A foot pedal for a hydraulic pump needs the bar between its pivoting socket and its rubber grip. The socket is a square tube, 15 mm inside and straight for 45 mm, that points up and towards the user at 65° to the floor; an M8 screw enters from the side, 14 mm below its mouth. The grip, 125 mm long with a 13 mm bore, lies across the table with its middle about 129 mm nearer the user than the mouth and 140 mm higher, and within 30 mm of the socket's centre line sideways. At the end of the stroke a foot may stamp on it with 400 N, square to the line from the pivot. 2,000 a year.

The foot's force acts about 190 mm from the socket's mouth, so the bar sees 76 Nm there. In 14 mm round rod that is 76,000 / 269 = 283 MPa. Structural steel would yield at 355 MPa, which leaves little for a real stamp, so the bar is 42CrMo4, hardened and tempered to 33 HRC.

From the socket the rod leans out to one side, then turns back across to carry the grip. This brings the grip's middle within about 25 mm of the socket's centre line; a simple L would put it over 60 mm out and twist the socket.

The rod is bent while annealed, at 25 mm radius, then cross-drilled and tapped M8, and only then hardened. Its 44 mm in the socket stay straight. The screw draws it against the socket's wall, which takes up the play.

The part in CadQuery (millimetres):

```python
"""Pedal bar, with the pedal at rest. The origin is the socket's pivot; x runs across the table, y away from the user and z up.
The socket's mouth lies 93 mm nearer the user than the pivot and 66 mm higher."""

from math import cos, radians, sin, tan
import cadquery as cq

SOCKET_W, SOCKET_WALL, SOCKET_START, SOCKET_R = 20, 2.5, (-17, -14), 60
SOCKET_RUNS, SOCKET_ANGLES, SOCKET_SCREW = (25, 45), (20, 65), 14
BAR_D, BAR_R, BAR_IN, BAR_OUT = 14, 25, 44, 43
BAR_KNEE, BAR_TIP = (95, -222, 188), (-83, -222, 215)  # from the socket's pivot

LOW_WAY, SOCKET_WAY = (cq.Vector(0, -cos(radians(a)), sin(radians(a))) for a in SOCKET_ANGLES)
SOCKET_LEAD = SOCKET_R * tan(radians(SOCKET_ANGLES[1] - SOCKET_ANGLES[0]) / 2)
SOCKET_KNEE = cq.Vector(0, *SOCKET_START) + LOW_WAY * (SOCKET_RUNS[0] + SOCKET_LEAD)
SOCKET_MOUTH = SOCKET_KNEE + SOCKET_WAY * (SOCKET_LEAD + SOCKET_RUNS[1])
SCREW_AT = SOCKET_MOUTH - SOCKET_WAY * SOCKET_SCREW
BAR_MOUTH = SOCKET_MOUTH + cq.Vector(SOCKET_W / 2 - SOCKET_WALL - BAR_D / 2, 0, 0)  # the screw draws the bar to the wall
BAR_PATH = [
    BAR_MOUTH - SOCKET_WAY * BAR_IN,
    BAR_MOUTH + SOCKET_WAY * BAR_OUT,
    cq.Vector(*BAR_KNEE),
    cq.Vector(*BAR_TIP),
]


def bent(points, radius, diameter):
    """A round section swept along straights that are joined by bends of one radius."""
    path = cq.Wire.makePolygon(points).fillet(radius)
    start = cq.Plane(origin=points[0], xDir=(1, 0, 0), normal=points[1] - points[0])
    return cq.Workplane(start).circle(diameter / 2).sweep(path)


screw_hole = cq.Workplane("YZ", origin=SCREW_AT.toTuple()).circle(4).extrude(BAR_D, both=True)  # M8

result = bent(BAR_PATH, BAR_R, BAR_D).cut(screw_hole)
```
